In each gripper one piston closes two jaws. The rod between them is yours, 400 a year.

Put z 0 at the height of the jaws' crank pins, positive toward the fingers. The pins are 4 mm in diameter and stand 6.0 to 7.1 either side of the rod's axis as the jaws swing. Each is held in a fork with a 4 mm gap, inside a channel 12 wide. At one end of the stroke the channel's floor is 4.8 below the pins; at the other a cover is 5.7 above them. The rod passes the floor through a 10 mm bronze bush and a rubber seal with a wiper. The piston has a seat 10 in diameter, its bottom at z -23, and an M5 screw from beneath.

At 7 bar the piston pulls with 650 N to close the jaws and pushes with 705 N to open them. If one finger touches first, one pin takes it all. Oil and fine chips reach the channel.

The stem rubs in a bush and a seal and the head rubs on two pins, so the rod is 16MnCr5: turned, slotted, case hardened, ground on the stem and nickel plated. The stem is ground to 9.93, which leaves play after plating and after the bush has been pressed in.

The head starts as a disc of 19 mm and is flatted to a blade 3.8 thick, which runs in both forks. It reaches 4.4 below the pins and 5.2 above, so it clears floor and cover by about 0.5 at the ends of the stroke.

The pins move sideways as the jaws swing, so they run in slots 4.1 wide. These are open at the outside, and the jaws slide on from both ends of the channel.

The slots end in a full radius, which thickens the prongs toward their roots and leaves no sharp corner to start a crack. The worst case in closing is 650 N on one pin at the outer end of its path. The upper prong is then weakest 2.4 inboard of the pin, where it is 3.54 high: 650 × 2.4/7.9 = 197 MPa. If a finger is blocked in opening, 705 N bends the lower prong, which is thinner. It is weakest at the edge of the stem, 2.13 inboard of the pin, where it is 2.58 high: 705 × 2.13/4.2 = 358 MPa. The core of the hardened steel yields at about 600 MPa, so both prongs hold.

The part in build123d (millimetres):

```python
"""Piston rod. Its origin lies between the two slots that carry the crank pins."""

from dataclasses import dataclass
from math import radians, tan
from build123d import *

PITCH = {3: 0.5, 4: 0.7, 5: 0.8, 6: 1.0}
LEAD = 0.3  # lead-in at small seats
CRANK_PIN_D = 4
FORK_W = 4
ROD_D, ROD_L, ROD_HEAD_D, ROD_HEAD_UP, ROD_HEAD_DOWN, ROD_SLOT_END = 10, 23, 19, 5.2, 4.4, 5.9
ROD_PLAY, ROD_SLOT_W, BLADE_W = 0.07, CRANK_PIN_D + 0.1, FORK_W - 0.2  # the rod's play is that before plating and before its bush is pressed in
PZ = (0, 0, 1)
BOTH = (1, -1)


@dataclass(frozen=True)
class Bore:
    """Equal holes: their mouths, their way into the metal, and the steps that they are cut in."""

    name: str
    spots: list
    along: tuple
    d: float  # of the drill; none for a counterbore or a chamfer alone
    deep: float  # of its full diameter
    point: int = 140
    tap: tuple = ()  # size, pitch, depth
    ream: tuple = ()  # diameter, depth
    seat: tuple = ()  # diameter and depth of a flat counterbore
    mouth: float = 0  # diameter of a 90 degree countersink or lead-in

    @property
    def tip(self):
        return self.deep + self.d / 2 * tan(radians(90 - self.point / 2))

    def solid(self):
        steps = [s for s in (self.seat, self.tap[::2], self.ream, (self.d, self.deep)) if s and s[0]]
        corners, z = [(0, 0)], 0
        if self.mouth:
            z = (self.mouth - (steps[0][0] if steps else 0)) / 2
            corners += [(self.mouth / 2, 0)]
        for d, depth in steps:
            if depth > z:
                corners += [(d / 2, z), (d / 2, depth)]
                z = depth
        corners += [(0, max(z, self.tip))]
        return Solid.revolve(Face(Wire.make_polygon([(r, 0, h) for r, h in corners])), 360, Axis.Z)


def tapped(name, spots, along, size, thread, pitch=None, deep=None, **more):
    pitch = pitch or PITCH[size]
    return Bore(name, spots, along, round(size - pitch, 2), deep or thread + 2 * pitch, tap=(size, pitch, thread), **more)


def drill(bores):
    """Cuts a table of holes into the part that is being built."""
    for bore in bores:
        with Locations(*[Plane(spot, z_dir=bore.along) for spot in bore.spots]):
            add(bore.solid(), mode=Mode.SUBTRACT)


ROD_HOLES = [tapped("piston screw", [(0, 0, -ROD_L)], PZ, 5, 7)]


def rod_profile(stock=0):
    """Radius and z from the foot to the top of the head; stock is left on the stem."""
    stem = (ROD_D - ROD_PLAY) / 2 + stock
    return [(stem - LEAD, -ROD_L), (stem, -ROD_L + 2 * LEAD), (stem, -ROD_HEAD_DOWN), (ROD_HEAD_D / 2, -ROD_HEAD_DOWN), (ROD_HEAD_D / 2, ROD_HEAD_UP)]


def rod_slot(side):
    """In x and z. Its round end keeps a prong under 200 MPa when it takes the whole closing force alone."""
    with BuildSketch() as sketch:
        SlotCenterPoint((side * ROD_HEAD_D / 2, 0), (side * ROD_SLOT_END, 0), ROD_SLOT_W)
    return sketch.sketch


with BuildPart() as part:
    with BuildSketch(Plane.XZ):
        Polygon((0, -ROD_L), *rod_profile(), (0, ROD_HEAD_UP), align=None)
    revolve(axis=Axis.Z)
    with Locations([(0, s * (BLADE_W + ROD_HEAD_D) / 2, -ROD_HEAD_DOWN) for s in BOTH]):
        Box(2 * ROD_HEAD_D, ROD_HEAD_D, ROD_HEAD_D, align=(Align.CENTER, Align.CENTER, Align.MIN), mode=Mode.SUBTRACT)
    with BuildSketch(Plane.XZ):
        add([rod_slot(s) for s in BOTH])
    extrude(amount=BLADE_W, both=True, mode=Mode.SUBTRACT)
    drill(ROD_HOLES)

result = part.part
```
